Houses the small circuit board of a moving X-ray head and gathers its leads. Datum: the tube's anode; x across, y along the beam, z up the tube's axis.

- X-ray tube: 64 mm diameter about the z axis.
- Side plates: inner faces at x ±46, 6 mm thick, top edges at z 42. They carry the box by M4 holes at y −59 and −44, z 35.
- An air hood stands behind y −100.
- Board: 66 x 84 mm, M3 fixings 56 x 74 mm apart, 6 mm pillars, parts and plugs up to 18 mm high.
- Leads enter from below through two rubber bushes for 16 mm holes in a 5 mm wall. An M10 x 1 socket faces up.
- A 9 mm and a 3.5 mm cable climb between box and tube and need holding.
- A snagged cable may pull 50 N at the top.
- Board accessible with the head assembled. 25 a year.

Threads are needed on five sides, so I mill the box from solid 6061-T6; folded sheet would need inserts for all of them. It opens away from the tube, where the board can be reached, and eight M3 threads round the rim take a lid.

It is 32 mm deep, from y −67 to −35, which leaves 3 mm to the tube. The pocket is 28 mm deep: 6 mm of pillar, the board, and about 20 mm for plugs. The back wall is 4 mm, enough for the board's M3 threads and those of two cable clips.

Up to z 47 the box is 92 mm wide and fits between the side plates. Above them it widens to 102 mm. The pocket narrows toward the foot, to about 72 mm, so that the sides keep roughly 9 mm for the M4 threads.

A 50 N pull at the top, 130 mm above those screws, gives 6.5 N m. Two pairs 15 mm apart take it with about 220 N a screw.

The model, in CadQuery:

```python
"""Junction box."""

import math
import cadquery as cq

SIDES = (-1, 1)
PITCH = {3: 0.5, 4: 0.7}
HEAD_HALF = 46
TRUSS_SCREWS = {
    "box": [(-59, 35), (-44, 35)],
}
BOX_Y, BOX_Z, BOX_HALF = (-67, -35), (27, 165), 51
BOX_SCREWS = [(x, 160) for x in (-46, -15, 15, 46)] + [(x, z) for x in (-46, 46) for z in (57, 108)]
BOX_SOCKET_X, BOX_BOTTOM_HOLES, BUSH_HOLE = -5, (-18, 18), 16
BOX_CLIPS, CLIP_Z, CLIP_TAB = {9: 38, 3.5: -24}, 150, 7  # the high voltage and the camera cable run up the box's back: diameter and x
HEAD_BOARD_Z = 98
HEAD_BOARD_HOLES = [(x, y) for x in (-28, 28) for y in (-37, 37)]


def prism(span, corners):
    """A polygon through corners (x, z), extruded over span along Y; a third number rounds that corner."""
    low, high = span
    body = cq.Workplane("XZ", origin=(0, high, 0)).polyline([c[:2] for c in corners]).close().extrude(high - low)
    for x, z, radius in (c for c in corners if len(c) > 2):
        body = body.edges(cq.selectors.NearestToPointSelector((x, (low + high) / 2, z))).fillet(radius)
    return body


def tapped(body, face, points, m, depth):
    """Tapped holes with a run-out, from points on the workplane face."""
    pitch = PITCH[m]
    return (
        body.copyWorkplane(face)
        .pushPoints(points)
        .hole(m, depth)
        .pushPoints(points)
        .hole(m - pitch, depth + 3 * pitch)
    )


def box_outline():
    half = [(HEAD_HALF, BOX_Z[0], 1), (HEAD_HALF, 47, 4.5), (BOX_HALF, 47), (BOX_HALF, BOX_Z[1], 2)]
    return half + [(-c[0], *c[1:]) for c in half[::-1]]


def clip_screw(d):
    x = BOX_CLIPS[d]
    return CLIP_Z, x - math.copysign(d / 2 + CLIP_TAB, x)


front, back = BOX_Y
middle = front + 14
front_face = cq.Workplane("XZ", origin=(0, front, 0))
back_face = cq.Workplane("ZX", origin=(0, back, 0))  # local coordinates are (z, x)

box = prism(BOX_Y, box_outline())
box = box.cut(prism((front, back - 4), [(-36, BOX_Z[0] + 5, 6), (36, BOX_Z[0] + 5, 6), (41, 60, 20), (41, BOX_Z[1] - 10, 6), (-41, BOX_Z[1] - 10, 6), (-41, 60, 20)]))
box = tapped(box, front_face, BOX_SCREWS, 3, 7)
box = tapped(box, back_face, [(HEAD_BOARD_Z + v, u) for u, v in HEAD_BOARD_HOLES], 3, 4)
box = tapped(box, back_face, [clip_screw(d) for d in BOX_CLIPS], 3, 4)
box = box.copyWorkplane(cq.Workplane("XY", origin=(BOX_SOCKET_X, middle, BOX_Z[1]))).pushPoints([(0, 0)]).hole(10, 10)
box = (
    box.copyWorkplane(cq.Workplane("YX", origin=(0, middle, BOX_Z[0])))
    .pushPoints([(0, x) for x in BOX_BOTTOM_HOLES])
    .hole(BUSH_HOLE, 5)
)
for side in SIDES:
    side_face = cq.Workplane("YZ" if side > 0 else "ZY", origin=(side * HEAD_HALF, 0, 0))
    box = tapped(box, side_face, [p[::side] for p in TRUSS_SCREWS["box"]], 4, 7)

result = box
```
